This cover closes a small drone's hull from below, carries its video electronics and guides its battery. Datum: x left, y rearward, z above ground, mm.
- Hull edge: x ±18.9, y −31.5 to 46, z 19 in front, rising 4° rearward.
- 1.7 mm screws up into the hull at (±11.5, −28.6, 19.3) and (±21.7, 16.7, 24.2). A driver must reach hull screws at (±13, 39.5).
- Battery slides in from the rear, underside z 24.5. Its latch, 18 wide, catches at y 41, below z 20.6.
- Battery contact needs support at (±7.4, −27, 30).
- Video module 26 x 30, centre (0, 3), underside z 20, 1.4 mm screws at (10.5, −9.5) and (−10.5, 15.5). It gives off 1.5 W into a 0.5 mm plate lying on z 17.8. Its memory card leaves to the right.
- Flow camera at (0, −20), seat z 18, lens 5 across, looking down.
- Foot pads, 6 across, at (±7, 36).
- Air up to 35 °C; 60,000 a year.

The battery's underside and the module's height set the depth, so I make a shallow ABS tray with its floor at z 16 and 1.2 mm walls. Its sides lean 38°, which leaves the mould easily.

Heat decides the floor. The plate lies 0.6 mm above it on collars round the module's four posts, over fifteen slots of 15 x 1.6 mm, and six gills in each side let the air out again.

Two pairs of rails stop at z 24.45, just under the battery, with ramps at their rear ends so that the pack rides up onto them. At the tail a solid sill gives the latch its edge, and a notch in the rear wall lets the lever through. Two posts rise to z 30 under the contact.

The rear screws lie outside the hull's width, so they get ears. Two wells pass a driver to the hull's tail screws once the battery is out. The card slot is cut through the rim, so no slide is needed.

The model, in CadQuery:

```python
"""Belly cover."""

from math import cos, radians, sin, tan
import cadquery as cq


class Tapper:
    def __init__(self, d, pilot, clear, well, boss):
        self.d, self.pilot, self.clear, self.well, self.boss = d, pilot, clear, well, boss


SIDES = (1, -1)  # left, right
WALL = 1.2
DRAFT = 1.0
FINE_DRAFT = 0.6
SHUT_OFF = 3  # lean of the edges along which the halves of a mould shut on each other
FAR = 120  # reach of cuts that run right through
BIG = Tapper(1.7, 1.3, 1.9, 3.6, 3.5)
SMALL = Tapper(1.4, 1.1, 1.6, 3.1, 3.2)
TAIL_Y = 46
TAIL_SCREWS = [(13, 39.5, 56)]
HULL_HALF, CHIN_Y, CHIN_Z, KEEL_SLOPE = 18.9, -31.5, 19, 4
BELLY_Z, BELLY_TAPER = 16, 38
CHIN_SCREW, EAR_SCREW = (11.5, -28.6, 19.3), (21.7, 16.7, 24.2)
FLOW_Y, FLOW_Z = -20, 18
VIDEO_Y = 3
VIDEO_W = 26
VIDEO_Z = 20
VIDEO_HOLES = [(10.5, -12.5), (-10.5, 12.5)]
VIDEO_CHIP = (12, 14, 1.2)
PAD_T = 0.5
SPREADER_T = 0.5
SPREADER_HOLE = 3.6
SPREADER_Z = VIDEO_Z - VIDEO_CHIP[2] - PAD_T - SPREADER_T
VENT_Y, VENT_PITCH, VENT_COUNT, VENT_SIZE, GILL_X, GILL_YS = -11.5, 3, 15, (15, 1.6), (15.2, 17.2), (-12, -9, -6, 12, 15, 18)
RAILS = [(13, -23.5, -14), (14.2, 20, 37.3)]  # under the battery: x, y from and to
PACK_FRONT = -24.5
PACK_Z = 24.5
LEAD_IN = 0.8
LATCH_W = 18
SILL_Y, SILL_Z = 41.05, 20.6
CONTACT_SPAN = (30, 38)
CONTACT_RIB = (8, -28.9, -27.5)

# The plane of the belly's rim, which rises to the rear
KEEL = cq.Plane(
    origin=(0, CHIN_Y, CHIN_Z),
    xDir=(1, 0, 0),
    normal=(0, -sin(radians(KEEL_SLOPE)), cos(radians(KEEL_SLOPE))),
)


def both(points):
    """Points of the left side, and their twins on the right."""
    return [(side * x, y) for x, y, *_ in points for side in SIDES]


def along_x(points):
    """A profile in y, z, drawn right through."""
    return cq.Workplane("YZ").polyline(points).close().extrude(FAR, both=True)


def pegs(d, start, end, points, draft=0):
    """Round bosses or holes, d across at start."""
    length = abs(end - start)
    base, way = cq.Vector(0, 0, start), cq.Vector(0, 0, 1 if end > start else -1)
    if draft:
        peg = cq.Solid.makeCone(d / 2, d / 2 - length * tan(radians(draft)), length, base, way)
    else:
        peg = cq.Solid.makeCylinder(d / 2, length, base, way)
    return cq.Workplane("XY").pushPoints(points).eachpoint(lambda loc: peg.moved(loc), True)


def block(x0, x1, y0, y1, start, end, draft=0, radius=0):
    """A block that narrows upwards by the draft, or one with its upright edges rounded."""
    solid = (
        cq.Workplane("XY", origin=((x0 + x1) / 2, (y0 + y1) / 2, start))
        .rect(x1 - x0, y1 - y0)
        .extrude(end - start, taper=draft)
    )
    return solid.edges("|Z").fillet(radius) if radius else solid


def opening(x0, x1, y0, y1, start, end):
    """A notch, sized at its floor, that widens upwards by the shut-off angle."""
    grow = 2 * (end - start) * tan(radians(SHUT_OFF))
    return (
        cq.Workplane("XY", origin=((x0 + x1) / 2, (y0 + y1) / 2, end))
        .rect(x1 - x0 + grow, y1 - y0 + grow)
        .extrude(start - end, taper=SHUT_OFF)
    )


def keel_z(y):
    return CHIN_Z + (y - CHIN_Y) * tan(radians(KEEL_SLOPE))


def belly_body(inset):
    """The belly's tray"""
    length = (TAIL_Y - 0.3 - CHIN_Y) / cos(radians(KEEL_SLOPE))
    half = HULL_HALF - 0.1 - inset * 1.25
    above_floor = cq.Workplane("XY", origin=(0, 0, BELLY_Z + inset)).rect(4 * FAR, 4 * FAR).extrude(FAR)
    return (
        cq.Workplane(KEEL)
        .moveTo(0, (0.4 + length) / 2)
        .rect(2 * half, length - 0.4 - inset * 2.5)
        .extrude(-10, taper=BELLY_TAPER)
        .intersect(above_floor)
    )


def video_holes():
    return [(x, VIDEO_Y + y) for x, y in VIDEO_HOLES]


def card_slot():
    """On the right, through the belly's rim"""
    return opening(-FAR / 2, -VIDEO_W / 2 - 3, VIDEO_Y - 6.1, VIDEO_Y + 6.1, VIDEO_Z, FAR / 4)


def belly_mouth():
    """The notch in the belly's rear wall through which the battery's latch passes, and the lead-in on its rim"""
    start = TAIL_Y - 2.5
    low = PACK_Z - LEAD_IN - 0.4
    return [
        opening(-LATCH_W / 2 - 0.4, LATCH_W / 2 + 0.4, SILL_Y - 0.9, FAR, SILL_Z, PACK_Z + 3),
        along_x([(start, keel_z(start)), (TAIL_Y, low), (FAR, low), (FAR, FAR / 3), (start, FAR / 3)]),
    ]


def make_belly_cover():
    floor = BELLY_Z + WALL
    ear_x, ear_y, ear_z = EAR_SCREW
    chin_z = CHIN_SCREW[2]
    chins, tails = both([CHIN_SCREW]), both(TAIL_SCREWS)

    room = (
        belly_body(WALL)
        .faces("<Z")
        .edges()
        .fillet(WALL)
        .cut(pegs(BIG.well + 2.2, BELLY_Z, chin_z + 1, chins, DRAFT))
        .cut(pegs(BIG.well + 2.5, BELLY_Z, PACK_Z + 1, tails, DRAFT))
    )
    belly = (
        belly_body(0)
        .cut(room)
        .union(pegs(BIG.boss + 0.2, floor + 1, chin_z, chins, DRAFT))
        .cut(pegs(BIG.boss + 0.3, chin_z, chin_z + 2, chins))
    )

    # Ears under the hull's ribs
    web = keel_z(ear_y) - WALL
    below_keel = cq.Workplane(KEEL).rect(4 * FAR, 4 * FAR).extrude(-FAR)
    link = block(HULL_HALF - 1.5, ear_x, ear_y - 2.2, ear_y + 2.2, web, ear_z, DRAFT).intersect(below_keel)
    belly = belly.union(pegs(BIG.well + 2.1, web, ear_z, both([EAR_SCREW]), DRAFT))
    belly = belly.union(link).union(link.mirror("YZ"))

    # Rails under the battery, each with its lead-in, and two posts that hold the battery contact up
    top = PACK_Z - 0.05
    inside = belly_body(WALL / 2).union(cq.Workplane(KEEL).rect(4 * FAR, 4 * FAR).extrude(FAR))
    for x, y0, y1 in RAILS:
        ramp = along_x([(y1 - 4 * LEAD_IN, top + LEAD_IN / 3), (y1, top - LEAD_IN), (y1, top + 1)])
        rail = block(x - 0.65, x + 0.65, y0, y1, BELLY_Z, top, FINE_DRAFT).intersect(inside).cut(ramp)
        belly = belly.union(rail).union(rail.mirror("YZ"))
    post = block(
        CONTACT_RIB[0] - 1.3, CONTACT_RIB[0] + 0.1, CHIN_Y + 2.3, PACK_FRONT - 0.8, BELLY_Z, CONTACT_SPAN[0], FINE_DRAFT
    ).intersect(inside)
    belly = belly.union(post).union(post.mirror("YZ"))

    # The sill behind which the battery's latch catches
    sill = block(-LATCH_W / 2 - 0.5, LATCH_W / 2 + 0.5, SILL_Y, TAIL_Y, BELLY_Z, SILL_Z)
    belly = belly.union(sill.intersect(belly_body(WALL / 2)))
    for notch in belly_mouth():
        belly = belly.cut(notch)

    # Seats of the video module, its heat spreader and the flow camera
    flow = [(0, FLOW_Y)]
    belly = (
        belly.union(pegs(SPREADER_HOLE + 1.2, floor - 0.5, SPREADER_Z, both(video_holes()), DRAFT))
        .union(pegs(SMALL.boss + 0.2, floor - 0.5, VIDEO_Z, both(video_holes()), DRAFT))
        .union(pegs(9, floor - 0.5, FLOW_Z, flow, DRAFT))
        # The holes for self-tapping screws, with their lead-in
        .cut(pegs(SMALL.pilot, VIDEO_Z, BELLY_Z - 0.1, video_holes()))
        .cut(pegs(SMALL.pilot + 0.5, VIDEO_Z, VIDEO_Z - 0.3, video_holes(), 42))
        .cut(pegs(5.2, BELLY_Z - 1, FLOW_Z + 1, flow))
        .cut(pegs(6.6, BELLY_Z, BELLY_Z + 0.8, flow, 42))
    )
    for screw in (CHIN_SCREW, EAR_SCREW):
        z = screw[2]
        belly = belly.cut(pegs(BIG.well + 0.1, z - 5, z - WALL, both([screw]), DRAFT))
        belly = belly.cut(pegs(BIG.clear, z - 5, z + 1, both([screw])))

    # Vents in the floor and gills above them, the slot for the memory card, and two holes through which a driver reaches the tail screws once the battery is out
    belly = belly.cut(pegs(BIG.well + 0.2, BELLY_Z - 1, PACK_Z + 1, tails, FINE_DRAFT))
    w, h = VENT_SIZE
    for k in range(VENT_COUNT):
        y = VENT_Y + k * VENT_PITCH
        belly = belly.cut(block(-w / 2, w / 2, y - h / 2, y + h / 2, BELLY_Z - 1, floor + 1, radius=0.6))
    for y in GILL_YS:
        gill = block(*GILL_X, y - h / 2, y + h / 2, BELLY_Z, PACK_Z, radius=0.5)
        belly = belly.cut(gill).cut(gill.mirror("YZ"))
    return belly.cut(card_slot())


result = make_belly_cover()
```
